An upright of a wheel truing stand rocks on a 3/8 in bolt in two nylon bushes. The upright is a channel with 3 mm flanges whose outer faces are 38 mm apart. Each bush is 11.1 mm in diameter and enters 11.5 mm from an outer face, so the flange alone holds only a quarter of it. This part supports the rest and keeps both bushes in line under 2,000 N across the bolt. The channel's web lies 9.5 mm from the bolt's axis, and the part is fixed permanently to the flanges. Make 4,800 a year.

Both bushes need one continuous bore, so a single tube between the flanges does better than two separate bosses. With its support, each bush spreads 1,000 N over 11.1 × 11.5 mm, about 8 N/mm². The 3 mm flange alone would give 30 N/mm².

The tube is weldable mild steel S235, sawn from 14 × 2 mm stock. Its 10 mm bore is reamed to 11.1 mm together with the flanges after welding, which removes the distortion and leaves a 1.45 mm wall. The 14 mm outside keeps 2.5 mm clear of the web.

It is 31.8 mm long, 0.2 mm less than the space between the flanges. It therefore slips in freely, and the welding jig springs the flanges onto it.

The model, in CadQuery:

```python
"""Pivot tube."""

import cadquery as cq

THIN = 3
UPRIGHT_W = 38
TUBE_D, TUBE_BORE, TUBE_L = 14, 11.1, UPRIGHT_W - 2 * THIN - 0.2  # the jig springs the flanges onto the pivot tube

result = cq.Workplane("XY").circle(TUBE_D / 2).circle(TUBE_BORE / 2).extrude(TUBE_L)
```
